The right boom of a drone crosses its wing here; join them. The boom is a 40 mm tube along y (forward), x outboard. You may grip it from y = −185 to 170; screw heads sit under it at y = 133 and 168.

Wing coordinates start 11 mm below the boom's axis, 2.5° nose-up. Panels butt at x = ±75: chord from y = 120 to −103, 14% thick, 2.5% camber. At (y, z) = (40, 5) a 22 mm joiner passes through, in a 24 mm sleeve from x = −27 outward. Both panels bring 8 mm pins at (0, 5), 40 long, and (−45, 4), 18 long. Sprung plates, 8 × 44 mm, catch the long pins at x = ±48, pressed down 2 mm from above; covers of 26 × 50 × 2 close them below. Connectors at (78, 3): 28 × 13 inboard, 14 × 8 outboard.

A leg's 10.3 × 54.4 mm socket hangs below at y = 21, its mouth 28 mm from the boom's axis, canted 4° with the foot inboard.

The boom twists the wing about x with 57 N m, into the inboard panel. Outdoors; 30 yearly.

So many bores, pockets and a curved skin in one piece, 30 times a year, point to sintered PA12. Machining would take several pieces.

The twist decides the structure. The inboard rear pin and the joiner are 85 mm apart, so 57 N m becomes 670 N. I make the inboard wall solid and 14 mm thick between them, which gives 6 MPa of bearing pressure at the pin. Elsewhere, round the latches and bores, the wing part is hollow with a 1.4 mm skin.

A sleeve 355 mm long is bonded round the boom with a 0.1 mm gap. It thins toward its ends, and holes below let the screw heads bear on the tube itself.

The latch plates run in slots with 0.15 mm at each face. Sintering scatters by up to 0.3 mm, more than these gaps, so the bores for pins and joiner are printed 0.4 mm under the diameters drawn here and reamed out to them, and the boom's bore and the slots are dressed until tube and plates slide freely. A small bridge between their two buttons is their upper stop. The outer surface swells into the boom, 28 mm ahead and 45 mm behind.

The leg slips over a tenon 10 mm thick and 54 mm long, which takes the landing load in bending.

The model, in CadQuery:

```python
"""Saddle right."""

import math
import cadquery as cq

WING_Z, INCIDENCE = 225, 2.5
THICK, CAMBER, EDGE = 0.14, 0.025, 0.7  # thickness and camber by chord, half the trailing edge
BOOM_Z, BOOM_D = 236, 40
STUB = 75  # seams where formed skins meet printed pieces
PLAN = (120, -103)  # leading edge, trailing edge
BOOM_SEAM = 200
FILLET = (27, 28, 45, 18, 7)  # wing to boom: its reach, the growth of leading and trailing edge, the rise of trailing and leading edge
SLEEVE = [(20.9, -185), (22, -150), (22, 145), (20.9, 170)]  # radius, y
LEG_CANT = 4
LEG_ROWS = [(-28, 70, -42, 160), (-233.2, 46, -7, 90)]  # z, leading edge, trailing edge, chord that sets the thickness
GLUE = 0.1
SPAR = (40, 5)
JOINER_D = 22
LATCH, REAR_PIN, WING_PLUG = (0, 5), (-45, 4), (78, 3)
PIN_D = 8
TORQUE_BLOCK = (26, -58, 62)
LATCH_X = 48
SLIDER_T = 8
SLIDER_HALF = 22
SLIDER_TOP = 14
BUTTON_GAP = 3
LATCH_FLOOR, LATCH_COVER, LATCH_SCREWS = -4.5, (26, 50, 2), [(9, 12), (-9, -12)]
POWER_PLUG = (28, 13, 16)
SIGNAL_PLUG = (14, 8, 14)
PLUG_GAP = 0.5
BOOM_SPIGOT = 60
CLAMP_BACK = 32
BULKHEAD_T = 10
BULKHEAD_FLANGE = 1.5
SOCKET_DEPTH = BOOM_SPIGOT + BULKHEAD_FLANGE + PLUG_GAP
BULKHEAD_SCREW = SOCKET_DEPTH + BULKHEAD_T / 2
JOINER_HOLE, JOINER_SLEEVE, CABLE_HOLE = 24, 27, 20  # the sleeve reaches so far inboard of the boom's axis
TORQUE_WALL = 14  # the saddle's inboard wall passes the boom's twist to the inboard panel's pins and the joiner
TENON = (10, -6, 48, -80)
LEG_SCREWS = [(8, -44), (32, -66)]
BOTH = (1, -1)


def wing_on_boom(body):
    return body.rotate((0, 0, 0), (1, 0, 0), INCIDENCE).translate((0, 0, WING_Z - BOOM_Z))


def canted(body):
    return body.rotate((0, 0, 0), (0, 1, 0), LEG_CANT)


def block(x0, x1, y0, y1, z0, z1):
    return (
        cq.Workplane()
        .box(abs(x1 - x0), abs(y1 - y0), abs(z1 - z0), centered=False)
        .translate((min(x0, x1), min(y0, y1), min(z0, z1)))
    )


def rod(a, b, d):
    a, b = cq.Vector(*a), cq.Vector(*b)
    way = b - a
    return cq.Workplane(obj=cq.Solid.makeCylinder(d / 2, way.Length, a, way))


def foil_z(u, depth, side, camber=CAMBER):
    """Height of the upper (1) or lower (-1) face at the share u of the chord: a NACA four-digit section."""
    half = 5 * THICK * depth * (0.2969 * u ** 0.5 - 0.126 * u - 0.3516 * u ** 2 + 0.2843 * u ** 3 - 0.1036 * u ** 4) + EDGE * u
    return side * half + 4 * camber * depth * u * (1 - u)


def foil_points(le, te, side, depth, wall=0, rise=0, nose_rise=0, camber=CAMBER, to=1, count=14):
    """(y, z) along one face from the leading edge to the share 'to' of the chord, wall inside it."""
    def at(k):
        u = to * (1 - math.cos(math.pi * k / count / 2))
        return le - u * (le - te), foil_z(u, depth, side if k >= 0 else -side, camber) + rise * u + nose_rise * (1 - u)
    points = []
    for k in range(count + 1):
        (y, z), (y0, z0), (y1, z1) = at(k), at(k - 0.01), at(k + 0.01)
        step = side * wall / math.hypot(y1 - y0, z1 - z0)
        points.append((y - step * (z1 - z0), z + step * (y1 - y0)))
    return points


def foil(x, le, te, **form):
    """A whole section across X."""
    section = foil_points(le, te, 1, **form)[::-1] + foil_points(le, te, -1, **form)[1:]
    points = [cq.Vector(x, y, z) for y, z in section]
    skin = cq.Edge.makeSpline(points, parameters=list(range(len(points))))
    return cq.Wire.assembleEdges([skin, cq.Edge.makeLine(points[-1], points[0])])


def saddle_body(wall=0, to=1):
    """The wing where it swells into the boom; x from the boom's axis."""
    le, te = PLAN
    reach, ahead, behind, rise, nose_rise = FILLET
    sections = []
    for k in range(-6, 7):
        x = STUB * k / 6
        g = math.exp(-(x / reach) ** 2)
        sections.append(foil(
            x, le + ahead * g, te - behind * g, depth=le - te, rise=rise * g, nose_rise=nose_rise * g,
            camber=CAMBER * (1 - 1.3 * g), wall=wall, to=to,
        ))
    return cq.Workplane(obj=cq.Solid.makeLoft(sections))


def fin(rows):
    """An upright streamlined strut."""
    upend = cq.Location(cq.Vector(0, 0, 0), cq.Vector(0, 1, 0), -90)
    sections = [foil(z, le, te - (le - te) / 6, depth=depth, camber=0, to=6 / 7).moved(upend) for z, le, te, depth in rows]
    return cq.Workplane(obj=cq.Solid.makeLoft(sections))


def along_x(x0, x1, at, d):
    return rod((x0, *at), (x1, *at), d)


def along_y(y0, y1, d, x=0, z=0):
    return rod((x, y0, z), (x, y1, z), d)


def upright(z0, z1, at, d):
    return rod((*at, z0), (*at, z1), d)


def plug_room(x0, x1, plug, grow=GLUE):
    y, z = WING_PLUG
    return block(x0, x1, y - plug[0] / 2 - grow, y + plug[0] / 2 + grow, z - plug[1] / 2 - grow, z + plug[1] / 2 + grow)


def make_hollow():
    latches = [block(s * (LATCH_X - 15), s * (LATCH_X + 15), -27, 27, -30, 2) for s in BOTH]
    latches += [block(s * (LATCH_X - 6), s * (LATCH_X + 6), -24.5, 24.5, 0, 40) for s in BOTH]
    seats = [along_x(s * 30, s * STUB, LATCH, 13) for s in BOTH] + [along_x(s * 54, s * STUB, REAR_PIN, 12) for s in BOTH]
    seats += [along_x(-STUB, STUB, SPAR, JOINER_HOLE + 2.4), plug_room(-STUB, -STUB + 12, POWER_PLUG, 2), plug_room(STUB - 12, STUB, SIGNAL_PLUG, 2)]
    seats.append(block(-STUB, -STUB + TORQUE_WALL, TORQUE_BLOCK[1], SPAR[0], -30, 30))
    hollow = saddle_body(1.4, 0.88).intersect(block(-STUB + 3, STUB - 3, -200, 200, -50, 50))
    for solid in latches + seats:
        hollow = hollow.cut(solid)
    return wing_on_boom(hollow).cut(along_y(-200, 200, BOOM_D + 3.4))


def make_rooms():
    rooms = [
        along_x(-STUB, STUB, SPAR, JOINER_D + 0.2),
        along_x(-JOINER_SLEEVE, STUB, SPAR, JOINER_HOLE),
        along_x(-30, 30, WING_PLUG, CABLE_HOLE),
        plug_room(-STUB, -STUB + 18, POWER_PLUG),
        plug_room(STUB - 18, STUB, SIGNAL_PLUG),
    ]
    half = SLIDER_HALF + 0.2
    bridge = block(-99, 99, -BUTTON_GAP + 0.2, BUTTON_GAP - 0.2, SLIDER_TOP, 50).edges("|X").fillet(2.3)
    cover_x, cover_y = LATCH_COVER[0] / 2 + 0.3, LATCH_COVER[1] / 2 + 0.3
    for s in BOTH:
        x0, x1 = s * (LATCH_X - SLIDER_T / 2 - 0.15), s * (LATCH_X + SLIDER_T / 2 + 0.15)
        rooms.append(block(x0, x1, -half, half, -30, 40).cut(bridge))
        rooms.append(block(s * LATCH_X - cover_x, s * LATCH_X + cover_x, -cover_y, cover_y, -30, LATCH_FLOOR))
        rooms += [upright(-9, 3, (s * LATCH_X + x, y), 1.8) for x, y in LATCH_SCREWS]
        rooms += [
            along_x(s * 28, s * STUB, LATCH, PIN_D + 0.3),
            along_x(s * 52, s * STUB, REAR_PIN, PIN_D + 0.2),
            along_x(s * 66, s * STUB, (-63, 3.5), 6),
            along_x(s * (STUB - TORQUE_WALL - 1), s * STUB, (17, 8), 9),
        ]
    return rooms


def make_saddle():
    """Where boom and wing cross: a latch on each side, the leg's root below."""
    saddle = (
        cq.Workplane()
        .polyline([(0, SLEEVE[0][1]), *SLEEVE, (0, SLEEVE[-1][1])])
        .close()
        .revolve(360, (0, 0, 0), (0, 1, 0))
        .union(wing_on_boom(saddle_body()))
        .union(wing_on_boom(along_x(-45, 45, SPAR, JOINER_HOLE + 3)))
        .cut(make_hollow())
    )

    z, le, te, depth = LEG_ROWS[0]
    root = fin([(z, le, te, depth), (z + 6, le + 4, te - 5, depth + 14), (z + 14, le + 22, te - 30, depth + 56)])
    tenon = block(-TENON[0] / 2, TENON[0] / 2, *TENON[1:], z + 1)
    saddle = saddle.union(canted(root)).union(canted(tenon))
    for at in LEG_SCREWS:
        saddle = saddle.cut(canted(along_x(-9, 9, at, 2.4)))
    saddle = saddle.cut(along_y(-200, 200, BOOM_D + 2 * GLUE))

    for room in make_rooms():
        saddle = saddle.cut(wing_on_boom(room))

    # the screws' heads bear on the tube
    return (
        saddle
        .cut(upright(-10, -30, (0, BOOM_SEAM - CLAMP_BACK), 18))
        .cut(upright(-10, -30, (0, BOOM_SEAM - BULKHEAD_SCREW), 7))
    )


result = make_saddle()
```
